- Joins two motors and their controllers to a drone's arm.
- Datum: arm tube's axis; x outward, 0 at the rotors, z up.
- Tube: 60 outside, ends at x = -178; an M5 screw from above locks it at x = -240.
- Motors: feet ±71 from (0, 0, 12), on an axis leaning 5° inward. Spigot 124 x 3; four M6 on an 80 circle, 25° either side of ±y.
- Controllers: sealed lids, 107 x 88, on flanks at y = ±34, centred at x = -121.5; M4 at ±48.5, ±39.
- Guards: M4 at x = -204, z = ±33, same flanks.
- Light: M4, ±24 high, 60 outboard of the rotor axis.
- Stow clip, on some arms: M5 at x = 34, y = ±61, z = ±14.
- Lead cover, flank toward -y: M4 at (-27, 10) and (-14, -38) from the motors' middle, along and up the leaning axes, 62 out.
- Cables run from tube to both controllers, and from those to the motors and the light. The upper motor's leave by the flank toward -y, the lower one's by that toward +y. Rubber plugs, 44 across, seal the cables' way at x = -174 and -68.
- Load: 773 N thrust from both motors together, 30 N m from each.
- Rain, fertiliser; 600 yearly.

Thrust has to go from two motor feet into one tube, past two controllers and a bundle of cables. One hollow A356 casting does it. Milling would cut away nearly all of the block, and at 600 a year an investment casting's tool is cheap enough.

The drum is 128 mm across at the motors and waisted to 106 mm between them, with walls of 2.5 and 2 mm. Four columns inside take the M6 screws. The box beside it is open on both flanks; the controllers close it, so it needs no lids of its own. A neck of two flanges, a web and a 44 mm cable way joins the two.

The tube is bonded over 72 mm in a bored socket, and locked by an M5 screw. Where the tube ends the moment is 773 N x 0.178 m = 138 N m, so gussets run from the socket to the box there. Clip holes on both flanks let one casting serve every arm. The motor registers are cut on an angle plate, to hold the 5° lean.

The model, in FreeCAD:

```python
"""Pod."""

import math
import FreeCAD as App
import Part
from FreeCAD import Vector

POD_RISE, POD_LEAN = 12, 5
TUBE_D = 60
LEAD_IN = 0.8  # chamfer on sockets
GLUE = 0.2
POD_D, POD_WALL, POD_HALF, POD_REGISTER = 128, 2.5, 71, 3
WAIST_WALL, BOX_WALL, BOX_ROOT = 2, 3, 4  # the last carries the tube's socket
POD_SLEEVE, GUSSET = 65, (22, 20)  # that socket, and the gussets above and below it, under the guards
POD_WAIST, POD_FLARE = 106, (46, 64)  # the drum widens to each motor between these heights
SOCKET_END = -250
SOCKET_SEAT = -178
POD_SCREW_X = -240
BOX_START, BOX_END, BOX_W, BOX_H, NECK_END = -175, -68, 68, 88, -30
ESC_X = (BOX_START + BOX_END) / 2
ESC_SCREW = (48.5, 39)
POD_PADS, POD_FOOT = (-163, -82), (-145, 40)  # pads on the box, and the round foot under it
LEAD_EXIT, LEAD_SLOT, LEDGE = 6, (32, 24), (-46, 19, 66)  # the phase leads leave the drum so far toward their motor; the ledge over the lower ones: from, to and out
BRACKET_SEAT = 62
BRACKET_SCREWS = [(-27, 10), (-14, -38)]
GUARD_SCREW = (-204, 33)
LIGHT_H = 70
LIGHT_PAD = 60
LIGHT_SCREW = 24
CLIP_X = 34
CLIP_FACE = 61
CLIP_SCREW = 14
FOOT_CIRCLE, FOOT_ANGLES = 80, (65, 115, 245, 295)
X, Y, Z = Vector(1, 0, 0), Vector(0, 1, 0), Vector(0, 0, 1)
XZ = App.Placement(Vector(0, 0, 0), App.Rotation(X, 90))
PITCH = {3: 0.5, 4: 0.7, 5: 0.8, 6: 1, 8: 1.25, 10: 1.5, 12: 1.75}


def sin(a):
    return math.sin(math.radians(a))


def cos(a):
    return math.cos(math.radians(a))


def polar(r, a):
    return (r * cos(a), r * sin(a))


def spot(place, point):
    """A point of a placed frame, seen from outside it."""
    return place.multVec(Vector(*point))


def way(place, direction):
    return place.Rotation.multVec(direction)


def pilot(d, depth):
    """Diameter and depth of the drill that goes before a tap."""
    return round(d - PITCH[d] + 0.01, 1), depth + 3 * PITCH[d]


def boss(at, direction, d, length):
    return Part.makeCylinder(d / 2, length, Vector(at), direction)


def socket(at, direction, d, depth):
    """A bore with a lead-in."""
    start = Vector(at) - direction * 0.01
    return [Part.makeCylinder(d / 2, depth + 0.01, start, direction),
            Part.makeCone(d / 2 + LEAD_IN, d / 2, LEAD_IN + 0.01, start, direction)]


def block(xs, ys, zs):
    return Part.makeBox(abs(xs[1] - xs[0]), abs(ys[1] - ys[0]), abs(zs[1] - zs[0]), Vector(min(xs), min(ys), min(zs)))


def drill(holes):
    tools = []
    for at, direction, d, depth, kind in holes:
        start = Vector(at) - direction * 0.5
        tools.append(Part.makeCylinder(d / 2, depth + 0.5, start, direction))
        if kind == "tap":
            d, depth = pilot(d, depth)
            tools.append(Part.makeCylinder(d / 2, depth + 0.5, start, direction))
    return tools


def outline(points, place=XZ):
    """A face through points (u, v) or (u, v, corner radius)."""
    flat = [Vector(p[0], p[1], 0) for p in points]
    bends = []
    for i, p in enumerate(points):
        at = flat[i]
        if len(p) == 2:
            bends.append([at])
            continue
        r = p[2]
        before = (flat[i - 1] - at).normalize()
        after = (flat[(i + 1) % len(flat)] - at).normalize()
        half = before.getAngle(after) / 2
        reach = r / math.tan(half)
        middle = at + (before + after).normalize() * (r / math.sin(half) - r)
        bends.append([at + before * reach, middle, at + after * reach])
    edges = []
    for last, bend in zip(bends[-1:] + bends[:-1], bends):
        edges.append(Part.LineSegment(last[-1], bend[0]).toShape())
        if len(bend) == 3:
            edges.append(Part.Arc(*bend).toShape())
    return Part.Face(Part.Wire(edges)).transformed(place.toMatrix())


def turned(profile):
    """Revolves a profile of (radius, z) about z."""
    return outline(profile).revolve(Vector(0, 0, 0), Z, 360)


def corners(u, v):
    return [(u, v), (-u, v), (-u, -v), (u, -v)]


FOOT_SCREWS = [polar(FOOT_CIRCLE / 2, a) for a in FOOT_ANGLES]
SPIGOT_D = POD_D - 2 * POD_WALL + 1
POD_AXIS = App.Placement(Vector(0, 0, POD_RISE), App.Rotation(Y, -POD_LEAN))
SEAT = App.Placement(Vector(0, 0, POD_HALF), App.Rotation())
MOTOR_SEATS = [POD_AXIS * SEAT, POD_AXIS * App.Placement(Vector(0, 0, 0), App.Rotation(X, 180)) * SEAT]
POD_FOOT_HOLES = [(spot(seat, (x, y, -POD_REGISTER)), way(seat, -Z), 6, 14, "tap") for seat in MOTOR_SEATS for x, y in FOOT_SCREWS]
ESC_SCREWS = [(ESC_X + u, v) for u, v in corners(*ESC_SCREW)]
POD_SIDE_HOLES = []
for side in (1, -1):
    POD_SIDE_HOLES += [((x, side * BOX_W / 2, z), Y * -side, 4, 10, "tap") for x, z in ESC_SCREWS]
    POD_SIDE_HOLES += [((GUARD_SCREW[0], side * BOX_W / 2, z), Y * -side, 4, 9, "tap") for z in (GUARD_SCREW[1], -GUARD_SCREW[1])]
    POD_SIDE_HOLES += [((CLIP_X, side * CLIP_FACE, z), Y * -side, 5, 14, "tap") for z in (CLIP_SCREW, -CLIP_SCREW)]
POD_BOSS_Z = (38, -55)
FLANK = POD_AXIS * XZ  # z out of the drum, on the side of the upper motor's leads; y up
BRACKET_HOLES = [(spot(FLANK, (x, y, BRACKET_SEAT)), way(FLANK, -Z), 4, 8, "tap") for x, y in BRACKET_SCREWS]
POD_CROSS_HOLES = [((POD_SCREW_X, 0, POD_BOSS_Z[0]), -Z, 5, 10, "tap through"),
                   *((spot(POD_AXIS, (LIGHT_PAD, 0, z)), way(POD_AXIS, -X), 4, 10, "tap through") for z in (LIGHT_SCREW, -LIGHT_SCREW)),
                   (spot(POD_AXIS, (LIGHT_PAD, 0, 0)), way(POD_AXIS, -X), 8, 11, "drill"), *BRACKET_HOLES]
POD_SOCKET = ((SOCKET_END, 0, 0), X, TUBE_D + GLUE, SOCKET_SEAT - SOCKET_END)
POD_WAY_D, POD_WAY = 44, App.Placement(Vector(-52, 0, 12), App.Rotation(Y, -POD_LEAN))  # from its end at the drum


def drum(inset=0, reach=POD_HALF - 0.5):
    """The pod's waisted drum, about its own axis: its outside, or a face further in."""
    (low, high), waist, end = POD_FLARE, POD_WAIST / 2 - min(inset, WAIST_WALL), POD_D / 2 - inset
    half = [(waist, low + 0.3 * inset, 20 + inset), (end, high + 0.3 * inset, 6 - inset), (end, reach), (0, reach)]
    return turned(half + [(r, -z, *corner) for r, z, *corner in reversed(half)])


def pod_room():
    """The drum's inside, with the four columns that take the motors' screws."""
    room = drum(POD_WALL, 100)
    for (x, y), a in zip(FOOT_SCREWS, FOOT_ANGLES):
        room = room.cut(boss((x, y, -101), Z, 11, 202))
        room = room.cut(block((53 - 11, 53 + 11), (-1.5, 1.5), (-101, 101)).rotated(Vector(0, 0, 0), Z, a))
    return room.transformed(POD_AXIS.toMatrix())


POD_CORES = [(POD_FOOT[0], POD_FOOT[1] - 6, -BOX_H / 2 - 1.5), (POD_SCREW_X, 10, -POD_SLEEVE / 2 - 1)]  # the two feet are hollow: place, bore and floor


def pod_way():
    """The cables' way from the socket into the drum. It lies square to the drum, as the die's slides do."""
    return boss(spot(POD_WAY, (9, 0, 0)), way(POD_WAY, -X), POD_WAY_D, 300)


def socket_core():
    """The hole that is cast in the socket, along the cables' way; it is bored out."""
    out = way(POD_WAY, -X)
    return boss(X * ((SOCKET_END + SOCKET_SEAT) / 2) - out * ((SOCKET_SEAT - SOCKET_END) / 2 - 3), out, 51, 200)


axis = way(POD_AXIS, Z)
solids = [
    block((LIGHT_PAD - 12, LIGHT_PAD), (-6, 6), (3 - LIGHT_H / 2, LIGHT_H / 2 - 3)).transformed(POD_AXIS.toMatrix()),
    block((CLIP_X - 2.75, CLIP_X + 0.75), (-CLIP_FACE, CLIP_FACE), (4 - POD_HALF, POD_HALF - 4)).transformed(POD_AXIS.toMatrix()),
]
for z in (CLIP_SCREW, -CLIP_SCREW):
    solids.append(boss((CLIP_X, -CLIP_FACE, z), Y, 11, 2 * CLIP_FACE))
for hole in BRACKET_HOLES:
    solids.append(boss(hole[0], hole[1], 9, 22))
start, end, reach = LEDGE
roof = LEAD_SLOT[1] / 2 - LEAD_EXIT
ledge = outline([(start, roof), (end - 3, roof), (end - 3, roof - 12), (end, roof - 12), (end, roof + 3.5, 5), (start, roof + 3.5)], FLANK)
solids.append(ledge.extrude(way(FLANK, Z) * -reach))
for x in POD_PADS:
    solids.append(boss((x, 0, BOX_H / 2 - 1), Z, 11, 6))
# The open box that the two controllers close
solids.append(block((BOX_START, BOX_END), (-BOX_W / 2, BOX_W / 2), (-BOX_H / 2, BOX_H / 2)))
for sign in (1, -1):  # the neck: two flanges, a web and the cables' tube
    solids.append(block((BOX_END, NECK_END), (1 - BOX_W / 2, BOX_W / 2 - 1), (sign * (BOX_H / 2 - 4), sign * BOX_H / 2)))
solids.append(block((BOX_END, NECK_END), (-1.5, 1.5), (-BOX_H / 2, BOX_H / 2)))
solids.append(boss(spot(POD_WAY, (10, 0, 0)), way(POD_WAY, -X), POD_WAY_D + 6, 28))
solids.append(boss((SOCKET_END, 0, 0), X, POD_SLEEVE, BOX_START - SOCKET_END))
gusset = [(BOX_START, BOX_H / 2 - BOX_WALL), (BOX_START - GUSSET[0], POD_SLEEVE / 2 - 3)]
gusset = outline(gusset + [(x, -z) for x, z in reversed(gusset)])
solids.append(gusset.translated(Y * (-GUSSET[1] / 2)).extrude(Y * GUSSET[1]))
solids.append(boss((POD_SCREW_X, 0, 0), Z, 16, POD_BOSS_Z[0]))
for x, bore, floor in POD_CORES:
    solids.append(boss((x, 0, floor + 3), -axis, bore + 6, floor + 3 - POD_BOSS_Z[1]))
for z in (GUARD_SCREW[1], -GUARD_SCREW[1]):
    solids.append(boss((GUARD_SCREW[0], -BOX_W / 2, z), Y, 10, BOX_W))

part = drum().transformed(POD_AXIS.toMatrix())
for solid in solids:
    part = part.fuse(solid)
part = part.removeSplitter()

tools = []
for side in (1, -1):
    pocket = block((BOX_START + BOX_ROOT, BOX_END - BOX_WALL), (side * 1.5, side * 41.5), (BOX_WALL - BOX_H / 2, BOX_H / 2 - BOX_WALL))
    for x, z in ESC_SCREWS:
        pocket = pocket.cut(boss((x, 0, z), Y * side, 12, 50))
    tools.append(pocket)
    # the phase leads' slot
    slot = outline([(u, v + side * LEAD_EXIT, 6) for u, v in corners(LEAD_SLOT[0] / 2, LEAD_SLOT[1] / 2)], FLANK)
    out = way(FLANK, Z) * side
    tools.append(slot.translated(out * 44).extrude(out * 30))
tools += [pod_room(), pod_way(), socket_core()]
for x, bore, floor in POD_CORES:
    tools.append(boss((x, 0, floor), -axis, bore, 30))
for seat in MOTOR_SEATS:
    tools.append(boss(spot(seat, (0, 0, -POD_REGISTER)), way(seat, Z), SPIGOT_D, 10))
tools += socket(*POD_SOCKET)
for tool in tools:
    part = part.cut(tool)
part = part.cut(drill(POD_FOOT_HOLES + POD_SIDE_HOLES + POD_CROSS_HOLES))

result = part.removeSplitter()
Part.show(result)
```
